Inside the lid of a portable tube tester, small fittings must be screwed down where the lid's outside has to stay smooth and watertight. This piece carries them; each lid has two, and 6,000 are needed a year.

- Each rail takes either a ring binder, with a base 96 × 18 mm, or two pin straighteners, 19 mm across.
- Either way there are two M3 × 10 screws, 50 mm apart. The screws pass through 4 mm of the fitting.
- The fittings can be replaced with a screwdriver from the front alone.
- A tube pressed into a straightener pushes with 30 N towards the lid.
- The lid's inner face is flat 1.5 mm aluminium. Holes through it are not allowed.

Screws need depth behind them, and the lid may not be pierced. The rail is therefore a raised strap with a foot at each end, spot-welded to the lid.

The strap is 1.5 mm aluminium 5052-H32, 22 mm wide, and stands 6 mm clear of the lid. The screws reach 6 mm below its top face, which is 7.5 mm up, so their ends stop 1.5 mm short of the lid. Two 4.2 mm holes, 50 mm apart, take M3 clinch nuts from behind, so only a screwdriver is needed later.

The raised part is 104 mm long and takes the binder's base with 4 mm to spare at each end. The feet are 16 mm long, enough for the welds. Taken as freely supported, the strap sees about 90 MPa beside a hole at 30 N, below yield.

It is pierced and blanked in a die, then stepped on the multi-slide.

The model, in FreeCAD:

```python
"""Lid rail."""

import FreeCAD as App
import Part
from FreeCAD import Vector

WALL = 1.5
RAIL_L = 136
RAIL_SPAN = 104
RAIL_RISE = 6
RAIL_W = 22
RAIL_PITCH = 50
STANDOFF_D = 4.2


def hat(length, span, rise):
    """The section of a strap with two feet on z = 0 and a raised middle."""
    end, outer, inner = length / 2, span / 2, span / 2 - WALL
    points = [
        (-end, 0), (-inner, 0), (-inner, rise), (inner, rise), (inner, 0), (end, 0),
        (end, WALL), (outer, WALL), (outer, rise + WALL),
        (-outer, rise + WALL), (-outer, WALL), (-end, WALL),
    ]
    points.append(points[0])
    return Part.Face(Part.makePolygon([Vector(x, 0, z) for x, z in points]))


def along_y(edge):
    """Whether an edge runs across the width of the rail."""
    return abs(edge.tangentAt(edge.FirstParameter).y) > 0.99


def at_bend(edge):
    """Whether an edge lies at a bend, not at the end of a foot."""
    return abs(edge.CenterOfMass.x) < RAIL_SPAN / 2 + WALL / 2


def from_middle(edge):
    """The height of an edge above or below the middle of the section."""
    return abs(edge.CenterOfMass.z - (RAIL_RISE + WALL) / 2)


rail = hat(RAIL_L, RAIL_SPAN, RAIL_RISE).extrude(Vector(0, RAIL_W, 0))
rail.translate(Vector(0, -RAIL_W / 2, 0))

# inside of the bends, then outside
rail = rail.makeFillet(WALL, [
    e for e in rail.Edges
    if along_y(e) and at_bend(e) and from_middle(e) < RAIL_RISE / 2
])
rail = rail.makeFillet(2 * WALL, [
    e for e in rail.Edges
    if along_y(e) and at_bend(e) and from_middle(e) > RAIL_RISE / 2
])

for x in (-RAIL_PITCH / 2, RAIL_PITCH / 2):
    rail = rail.cut(Part.makeCylinder(STANDOFF_D / 2, RAIL_RISE + 2 * WALL, Vector(x, 0, 0)))

result = rail
Part.show(result)
```
